- Job: centre of an 800 kW water turbine wheel; passes torque from 26 evenly spaced blades to a horizontal shaft.
- Datum: the nut's face, z = 0; radii from the shaft axis.
- Shaft: 170 mm, shoulder at z = 155, shoulder and nut 240 across. Key DIN 6885 40 x 22, 140 long, stays in the shaft.
- Blades: 17-4PH. Their feet follow a cubic curve with control points (radius, z) 230, 152; 230, 100; 229, 84; 219, 32, and need fixing along their full length. The hub goes in last, from the z = 155 side.
- Loads: 10.2 kN·m running, 20 kN·m at standstill, 11 kN toward the nut; 1,500 rpm at runaway.
- Service: the 310 kg wheel is pulled off toward the nut side and lifted.
- River water and spray. Mass under 140 kg.
- 60 a year.

The feet need full-length joints, so I weld them and use the blades' own steel, 17-4PH. Every main surface is round: a pierced forging, turned, with the fits finished after welding.

The wall follows the given curve and narrows toward z = 0, so the hub drops between the blades. It runs on just past their feet, leaving the seam ends open.

Bosses of radius 122 meet the shoulder and nut. The disc between them is 90 mm thick. A recess 40 deep saves about 17 kg and brings the hub to about 126 kg. Inside corners at disc and bosses are R8.

The keyway is 9.4 deep and runs right through, because the key stays in the shaft. Pressure on it is 20 kN·m / 0.085 m / (9 × 140 mm²) = 187 MPa at standstill and 95 MPa running. That counts on a key with square ends, form B. With round ends, form A, only 100 mm of it bears, and the pressure is 261 MPa at standstill and 133 MPa running.

Four M24 threads, 40 deep on a 340 circle, face the nut side for lifting eyes and a puller.

The model, in CadQuery:

```python
"""Hub."""

import cadquery as cq

HEIGHT = 155  # from boss face to boss face
INLET_Z = 152  # hub land and the blades' inlet edges lie in this plane
EDGE_BREAK = 1.5
HUB_R = 230
HUB_UNDERSIDE_R, HUB_UNDERSIDE_Z = 217, 22  # the wall ends just under the blade roots, and leaves their seams open
BOSS_R, BOSS_FOOT_R = 122, 135
RECESS_R, RECESS_FOOT_R, RECESS_DEPTH = 193, 178, 40
HUB_FILLET = 8
BORE_D = 170  # ISO 286 H7, on the turbine's shaft
KEY_W, KEY_DEPTH, KEY_CORNER = 40, 9.4, 1  # keyway for a parallel key DIN 6885 40 x 22, slotted right through
KEY_ANGLE = -45
LIFT_HOLES, LIFT_CIRCLE = 4, 340  # in the underside, for eye bolts DIN 580 M24 and the studs of a puller
LIFT_THREAD, LIFT_THREAD_DEPTH, LIFT_CORE, LIFT_CORE_DEPTH = 24, 40, 21, 50
CAMBER = [
    [(HUB_R, 12, 0), (HUB_R, 32, 52), (229, 32, 68), (219, 21, 120)],
]


def seat(row):
    """Control points (radius, z) of the hub's wall under the blades' feet. Each point in a row holds radius, angle round the axis and depth below INLET_Z."""
    return [(r, INLET_Z - depth) for r, _, depth in row]


def hub_section():
    bore_r, floor_z = BORE_D / 2, INLET_Z - RECESS_DEPTH
    outline = (
        cq.Workplane("XY")
        .bezier(seat(CAMBER[0]))
        .polyline(
            [(HUB_UNDERSIDE_R, HUB_UNDERSIDE_Z), (BOSS_R, HUB_UNDERSIDE_Z), (BOSS_R, 0), (bore_r, 0), (bore_r, HEIGHT),
             (BOSS_R, HEIGHT), (BOSS_FOOT_R, floor_z), (RECESS_FOOT_R, floor_z), (RECESS_R, INLET_Z)],
            includeCurrent=True,
        )
        .close()
        .val()
    )
    face = cq.Face.makeFromWires(outline)
    face = face.fillet2D(
        HUB_FILLET,
        [v for v in face.Vertices() if round(v.Y, 4) in (floor_z, HUB_UNDERSIDE_Z)],
    )
    face = face.chamfer2D(
        EDGE_BREAK,
        [v for v in face.Vertices() if round(v.Y, 4) in (0, HEIGHT) or round(v.X, 4) == RECESS_R],
    )
    return cq.Sketch().face(face.outerWire())


hub = cq.Workplane("XZ").placeSketch(hub_section()).revolve(360, (0, 0, 0), (0, 1, 0))

keyway = (
    cq.Workplane("XY")
    .box(BORE_D / 2 + KEY_DEPTH, KEY_W, HEIGHT, centered=(False, True, False))
    .edges("|Z")
    .fillet(KEY_CORNER)
    .rotate((0, 0, 0), (0, 0, 1), KEY_ANGLE)
)
hub = hub.cut(keyway)

underside = cq.Plane(origin=(0, 0, HUB_UNDERSIDE_Z), xDir=(1, 0, 0), normal=(0, 0, -1))
hub = (
    hub.copyWorkplane(cq.Workplane(underside))
    .polarArray(LIFT_CIRCLE / 2, 0, 360, LIFT_HOLES)
    .cboreHole(LIFT_CORE, LIFT_THREAD, LIFT_THREAD_DEPTH, LIFT_CORE_DEPTH)
)

result = hub
```
